The deck of our robot has an opening over its controller board, and it needs a removable cover that finishes flush with the 2 mm deck. The deck's opening will be cut to follow your outline.

From the deck's middle, y to the rear: the cover lies on a metal carrier with M2.5 threads at (±24.5, −13.5) and (±24.5, 44.5). A 40-pin socket, 5 x 50.8 mm, rises through it at (−24.5, 15.5) and stands 2 mm proud. The carrier's openings below reach from y −47 to 41 and out to x ±29; cover them.

Keep clear of the deck screws' heads, 5.5 mm across, at (±34, −51) and (±34, 50), and stay within x ±41 and y −60 to 52. Users press a host computer onto the socket with some 40 N, and bare pins come close to the surface. Dry use; 1,000 a year.

Live pins stand right beside this cover, so I want an insulator, and it must not sag when a host is pressed on. Phenolic laminate 2 mm thick does both and lies flush with the deck. It needs no mould: a router drills, countersinks and cuts it from sheet.

The screws sit in 90-degree countersinks, 4.8 mm wide. A standard M2.5 head fills a cone up to 5.5 mm wide, so it may stand (5.5 − 4.8) / 2 = 0.35 mm proud. A host board lies at least 2 mm up, on the socket, and clears it. About 1 mm of laminate is left below each cone.

The slot for the socket is 5.8 x 51.6 mm, 0.4 mm clear along its sides and ends. It can't be longer, as only 0.8 mm remains between its ends and the countersinks. The outline's inside corners have a 1.2 mm radius, which a small cutter can follow, and the outer corners match so that the gap to the deck stays even. In the slot that radius would be too large: it would leave the socket's square corners only 0.07 mm, and the cover could bind there. The slot's four corners therefore have a 0.5 mm radius, cut with a 1 mm cutter, which leaves 0.36 mm.

The corners are cut back obliquely to pass the deck screws' heads. On the socket's side the outline steps out to x −40.

The model, in CadQuery:

```python
"""Centre plate."""

import cadquery as cq

SIDES = (1, -1)
M25_CLEAR = 2.7
SHEET = 2
HOST_HOLES, HOST_Y = (49, 58), 15.5  # Raspberry Pi HAT hole pattern
HOST_SCREWS = [(s * HOST_HOLES[0] / 2, HOST_Y + e * HOST_HOLES[1] / 2) for s in SIDES for e in SIDES]
HEADER_AT = (-HOST_HOLES[0] / 2, HOST_Y)
HEADER = (5, 50.8, 11)
CENTRE_PLATE = [(25.5, 50), (31, 44.5), (31, 0.5), (29.5, -1), (29.5, -5), (31, -6.5), (31, -45.5), (25, -51.5), (19, -51.5), (15, -55.5), (-15, -55.5),
                (-19, -51.5), (-25, -51.5), (-31, -45.5), (-31, -14.5), (-40, -14.5), (-40, 46), (-29, 46), (-25, 50)]
HEADER_SLOT, ROUTER_R = (HEADER[0] + 0.8, HEADER[1] + 0.8), 1.2
SLOT_R = 0.5  # from a 1 mm cutter: it clears the socket's square corners
SINK_D = 4.8

header_slot = (
    cq.Workplane("XY")
    .center(*HEADER_AT)
    .rect(*HEADER_SLOT)
    .extrude(SHEET)
    .edges("|Z")
    .fillet(SLOT_R)
)

plate = (
    cq.Workplane("XY")
    .polyline(CENTRE_PLATE)
    .close()
    .extrude(SHEET)
    .edges("|Z")
    .fillet(ROUTER_R)
    .cut(header_slot)
    .faces(">Z")
    .workplane(origin=(0, 0, SHEET))
    .pushPoints(HOST_SCREWS)
    .cskHole(M25_CLEAR, SINK_D, 90)
)

result = plate
```
